Each of the twelve slots in a servo motor's stator needs insulation between its iron and coils fed from a 480 V drive. Measured from the motor's axis, a slot runs from radius 25.0 to 36.2 mm. It is 8.0 mm wide at the inner end and 14.0 mm at the outer, with corners of 1.25 mm, and opens to the bore through a 2.4 mm mouth, through which a needle winds the coils. The stack is 88.9 mm long. A moulded insulator with feet 2.5 mm high stands on the teeth at each end, between neighbouring liners. After winding, a moulded wedge with a strip 6.0 mm wide and 0.8 mm thick is pushed into each slot and shuts its mouth from inside. All coils together give off 59 W, which leaves through the slot walls, and the insulation is class F. The yearly need is 120,000.

Heat has to cross this part, so it should be thin. At 0.25 mm, 59 W spread over about 0.04 m² of slot wall costs 59 × 0.00025 / (0.15 × 0.04), or 2.5 K. A moulded wall would be several times thicker and take room from the copper.

The liner is therefore polyester film, a class F laminate, cut on a steel-rule die and folded hot over a form of the slot. Its corners follow the slot's, so it lies against the iron.

It is 93.9 mm long and stands 2.5 mm out at each end, level with the insulators' feet, which lengthens the path from coil to stack. At the inner end two lips of 2.8 mm fold in over the tooth tips. They leave 2.4 mm open, the width of the mouth, so the needle passes without catching the film. The wedge then covers this gap and lies on each lip by 1.8 mm, so that the coils don't face bare iron at the mouth.

The part in CadQuery (millimetres):

```python
"""Slot liner."""

import math
import cadquery as cq

SHEET_T, SHEETS = 0.35, 254  # laminations; one more or less is taken until the pack is within 0.2 of this length
STACK_L = SHEETS * SHEET_T
SLOTS = 12
TOOTH_W = 5.2
SLOT_PITCH = 360 / SLOTS
SLOT_FLOOR = 36.2
SLOT_ROOF = 25
SLOT_R = 1.25
LINER_T, LINER_LIP, LINER_OUT = 0.25, 2.8, 2.5  # it stands out of each end of the stack, for creepage at 480 V
LINER_L = STACK_L + 2 * LINER_OUT


def slot_half(u, from_tooth=0.0):
    """Half the width of a slot at u from the axis, kept from_tooth clear of the teeth."""
    half = math.radians(SLOT_PITCH / 2)
    return u * math.tan(half) - (TOOTH_W / 2 + from_tooth) / math.cos(half)


def skin(inset):
    roof, floor = SLOT_ROOF + inset, SLOT_FLOOR - inset
    side = [(roof, slot_half(roof, inset)), (floor, slot_half(floor, inset))]
    return (
        cq.Workplane("XY")
        .polyline([(u, -v) for u, v in side] + side[::-1])
        .close()
        .extrude(LINER_L)
        .edges("|Z")
        .fillet(SLOT_R - inset)
    )


opening = (
    cq.Workplane("XY")
    .center(SLOT_ROOF, 0)
    .rect(2, 2 * (slot_half(SLOT_ROOF) - LINER_LIP))  # open for the winding needle
    .extrude(LINER_L)
)

liner = skin(0).cut(skin(LINER_T)).cut(opening)

result = liner
```
